Straps pull a flat battery, 35 mm wide, up against the underside of a drone's circuit board. Something must grip it there and keep it off the hardware.

- Four places, centred 16 mm from the board's centre line: two at y = −10 and two at y = −53.5 mm.
- M3 button heads, 5.7 mm across and 1.65 mm high, hang from the board at x = ±15.25, y = 5.25 and −25.25 mm. The battery must not touch them.
- At the rear places the board is only 5 mm wide, from x = 13.5 to 18.5 mm, between an opening and a strap slot.
- At most 2.5 mm of height is available.
- One piece for all four places, fitted without tools: 6,000 a year.

Grip and a little give point to rubber. Self-adhesive EPDM strip, cut on a steel-rule die, goes on by hand.

Thickness comes from the screw heads: 2 mm holds the battery 0.35 mm clear of their 1.65 mm before the rubber is squeezed. Strap tension must therefore stay moderate.

Width comes from the rear places, where 4.5 mm on a 5 mm strip of board leaves 0.25 mm on each side. Length comes from the front ones. The two heads there leave 30.5 − 5.7 = 24.8 mm between them, and a 20 mm pad fits with 2.4 mm at each end.

The corners are rounded to 1 mm, so they are less likely to peel.

The part in build123d (millimetres):

```python
"""Battery pad."""

from build123d import *

GRIP_W = 4.5
GRIP_L = 20
GRIP_T = 2
GRIP_R = 1

with BuildPart() as pad:
    with BuildSketch():
        RectangleRounded(GRIP_W, GRIP_L, GRIP_R)
    extrude(amount=GRIP_T)

result = pad.part
```
